Two finger knobs on a placement head, one for feed and one for rotation, each turn a small gear inside. Both use this shaft, so 400 are needed a year.

Positions are along the shaft, from midway between the two cheeks that carry it:

- Cheeks: inner faces at -49.2 and +49.2 mm, 5 mm thick, with plain 5 mm reamed holes.
- Cover: 1.5 mm sheet outside both cheeks, its outer faces at -56 and +56 mm. The shaft passes through a slot 6 mm wide on the right; the left side is closed.
- Gear: bore 8.03 mm, slid on from the right, held by a 2 mm spring pin across the shaft at +11.5 mm.
- Knob: outside the right cheek, from 56.5 mm, with a 5 mm bore 15 mm deep and a set screw.
- The shaft must stay where the fingers leave it. An O-ring of 5 x 1.5 mm is to brake it at the left cheek, squeezed by about a fifth.
- Torque up to 0.05 N m. Dry, turned by hand.

Start with the bore of the gear: the middle of the shaft is 8 mm, and ground bar of that size needs no further cut. Free-cutting stainless 303 turns cleanly and won't rust on dry bearings.

Both ends are turned to 4.96 mm, which leaves 0.04 mm of play in the cheeks. The right shoulder stands at 49.2 mm, against its cheek. The left one stops at -48 mm and leaves a gap of 1.2 mm, so the 1.5 mm O-ring is squeezed by a fifth. It brakes the shaft and also pushes it against the right cheek, which takes out the end play without a shim.

The left journal ends inside its cheek, at -53.7 mm. The right one runs on to 71 mm, 14.5 mm into the knob. At 0.05 N m the thin end sees about 2 N/mm² of shear, so the diameter follows from the fits. A 2 mm cross hole takes the pin.

CAD program (build123d, mm):

```python
"""Knob shaft. Its shoulders lie between the cheeks; an O-ring at the left one is its friction brake."""

from build123d import *

SHEET = 1.5  # all housings; the inside bend radius is the same
COVER_PLAY = 0.3  # each side, inside a folded and coated cover that slides over a rigid piece
CUT = Mode.SUBTRACT


def point(axis, level, at):
    """The point at (u, v) on the plane square to an axis: u and v are the other two coordinates, in their order."""
    return Vector(*at[:"XYZ".index(axis)], level, *at[("XYZ".index(axis)):])


def direction(way):
    return point(way[1], int(way[0] + "1"), (0, 0))


def on(way, level, *points):
    """Places on the face that looks along way, each with its z pointing out of that face."""
    across = (0, 1, 0) if way[1] == "X" else (1, 0, 0)
    return [Location(Plane(point(way[1], level, at), across, direction(way))) for at in points]


COVER_X = 56
CHEEK_T = 5
CHEEK_X = COVER_X - SHEET - COVER_PLAY - CHEEK_T
FRICTION_GAP = 1.2  # squeezes an O-ring of 1.5 by a fifth
CROSS_PIN_Z = 11.5


def turned(profile, mode=Mode.ADD):
    """Revolves a half section of (diameter, z) about z."""
    with BuildPart() as feature:
        with BuildSketch(Plane.XZ):
            Polygon(*[(d / 2, z) for d, z in profile], align=None)
        revolve(axis=Axis.Z)
    add(feature.part, mode=mode)


def holes(places, diameter, depth, blind=False, thread=0, ream=False, counterbore=None, countersink=0):
    """Holes from the face of each place. thread is the pitch; a blind thread's tap drill goes three pitches deeper."""
    section = [(0, 0), (diameter, 0)]
    if counterbore:
        section = [(0, 0), (counterbore[0], 0), (counterbore[0], -counterbore[1]), (diameter, -counterbore[1])]
    if countersink:
        section = [(0, 0), (countersink, 0), (diameter, (diameter - countersink) / 2)]
    section.append((diameter, -depth))
    if blind and thread:
        section += [(diameter - thread, -depth), (diameter - thread, -depth - 3 * thread)]
    with BuildPart() as cutter:
        turned(section + [(0, section[-1][1])])
    with Locations(*places):
        add(cutter.part, mode=CUT)


with BuildPart() as piece:
    left, right, end = -CHEEK_X + FRICTION_GAP, CHEEK_X, COVER_X + 15
    turned([(0, -CHEEK_X - 4.5), (4.4, -CHEEK_X - 4.5), (4.96, -CHEEK_X - 4.2), (4.96, left), (8, left), (8, right), (4.96, right), (4.96, end - 0.3), (4.4, end), (0, end)])
    holes(on("+X", 4, (0, CROSS_PIN_Z)), 2, 8)

result = piece.part
```
